The display in our cabinet's sloping console needs a frame that hides the opening and the edge of the glass. Measure from the face of the 6 mm console board and the centre of the display.

The board is covered with 0.5 mm cloth. Its opening is 66 x 28 mm, with a 6 mm hole on the long centre line 41 mm to each side. The display's glass is 64 x 26 mm and lies 1 mm below the board's face; at least 2 mm of its edge should be hidden all round. Its circuit board, 1.6 mm thick, lies against the back of the console board, with holes in line with the 6 mm ones. Tapping screws, 2.2 x 6.5 mm, come through it from behind. They must hold frame, console board and display together.

There is room for a frame of 120 x 50 mm. People look down at it from the front and wipe it with a cloth. 2,000 a year.

The frame needs bosses, a thin lip and a bevelled window in one piece, so it is moulded in ABS.

It measures 106 x 36 mm and stands 3 mm high. That covers the screw holes and overlaps the opening by 4 mm along its long sides. The window is 59 x 22 mm, which hides 2.5 and 2 mm of the glass's edge. It widens by 2 mm on every side toward the front, so the frame cuts off less of a slanting view. Looking along the bevel, 34 degrees off square, one loses 1 mm of the glass at the near edge; straight sides would take 3 mm.

A lip reaches 1 mm down into the opening and ends 0.5 mm above the glass, so it closes the view past the edge without pressing on the display.

Two 5 mm bosses pass through the board. They are 6.3 mm long and stop 0.2 mm short of its back, so the screws clamp the board and not just the bosses. The screws bite 4.7 mm into 1.8 mm holes. The outer walls taper by 3 degrees and the top edges are rounded, which suits both mould and wiping cloth.

The part in FreeCAD (millimetres):

```python
"""Display bezel.

z = 0 is its underside, on the cloth, 0.5 mm above the console board's face;
z points out of the console, and x and y start at the display's centre.
"""

from math import radians, tan
import FreeCAD as App
import Part
from FreeCAD import Vector

EASE = 1.5
PILOT_D = 1.8
CLOTH_T = 0.5
CONSOLE_T = 6
BEZEL_W = 36
BEZEL_T = 3
BEZEL_R = 3.5
BEZEL_LIP, BEZEL_BEVEL = 1, 2
DISPLAY_L = 106
DISPLAY_WINDOW = (59, 22)
DISPLAY_GLASS = (64, 26)
DISPLAY_SCREW = 41
LENS_R = 2
BEZEL_BOSS_D = 5
BEZEL_BOSS_H = CONSOLE_T + CLOTH_T - 0.2
DRAFT = 1

UP = Vector(0, 0, 1)
DOWN = Vector(0, 0, -1)


def lean(height, angle=DRAFT):
    return height * tan(radians(angle))


def drafted_bar(size_x, size_y, inset):
    """A centred bar whose two x ends lean in by inset at the top."""
    x, y = size_x / 2, size_y / 2
    profile = Part.makePolygon([
        Vector(-x, -y, 0),
        Vector(x, -y, 0),
        Vector(x - inset, -y, BEZEL_T),
        Vector(-x + inset, -y, BEZEL_T),
        Vector(-x, -y, 0),
    ])
    return Part.Face(profile).extrude(Vector(0, size_y, 0))


def rectangle(size_x, size_y, z):
    x, y = size_x / 2, size_y / 2
    return Part.makePolygon([
        Vector(-x, -y, z),
        Vector(x, -y, z),
        Vector(x, y, z),
        Vector(-x, y, z),
        Vector(-x, -y, z),
    ])


length = DISPLAY_L
window = DISPLAY_WINDOW
glass = DISPLAY_GLASS
screw = DISPLAY_SCREW

# Two crossed bars and four quarter cones make the drafted, rounded plate
inset = lean(BEZEL_T, 3 * DRAFT)
along = drafted_bar(length, BEZEL_W - 2 * BEZEL_R, inset)
across = drafted_bar(BEZEL_W, length - 2 * BEZEL_R, inset)
across.rotate(Vector(0, 0, 0), UP, 90)
corner_x = length / 2 - BEZEL_R
corner_y = BEZEL_W / 2 - BEZEL_R
corners = []
for x, y, angle in [
    (corner_x, corner_y, 0),
    (-corner_x, corner_y, 90),
    (-corner_x, -corner_y, 180),
    (corner_x, -corner_y, 270),
]:
    corner = Part.makeCone(
        BEZEL_R, BEZEL_R - inset, BEZEL_T, Vector(0, 0, 0), UP, 90
    )
    corner.rotate(Vector(0, 0, 0), UP, angle)
    corner.translate(Vector(x, y, 0))
    corners.append(corner)
part = along.multiFuse([across] + corners).removeSplitter().Solids[0]
top_edges = [e for e in part.Edges if e.BoundBox.ZMin > BEZEL_T - 0.01]
part = part.makeFillet(EASE, top_edges)

lip = Part.makeBox(
    glass[0], glass[1], BEZEL_LIP, Vector(-glass[0] / 2, -glass[1] / 2, -BEZEL_LIP)
)
upright_edges = [e for e in lip.Edges if e.BoundBox.ZLength > BEZEL_LIP / 2]
lip = lip.makeFillet(LENS_R, upright_edges)
lip = lip.cut(
    Part.makeBox(
        window[0],
        window[1],
        BEZEL_LIP,
        Vector(-window[0] / 2, -window[1] / 2, -BEZEL_LIP),
    )
)
part = part.fuse(lip)

opening = Part.makeLoft(
    [
        rectangle(window[0], window[1], 0),
        rectangle(window[0] + 2 * BEZEL_BEVEL, window[1] + 2 * BEZEL_BEVEL, BEZEL_T),
    ],
    True,
    True,
)
part = part.cut(opening)

screws = [Vector(-screw, 0, 0), Vector(screw, 0, 0)]
bosses = [
    Part.makeCone(
        BEZEL_BOSS_D / 2,
        BEZEL_BOSS_D / 2 - lean(BEZEL_BOSS_H),
        BEZEL_BOSS_H,
        point,
        DOWN,
    )
    for point in screws
]
pilots = [Part.makeCylinder(PILOT_D / 2, BEZEL_BOSS_H, point, DOWN) for point in screws]

result = part.multiFuse(bosses).cut(pilots).removeSplitter()
Part.show(result)
```
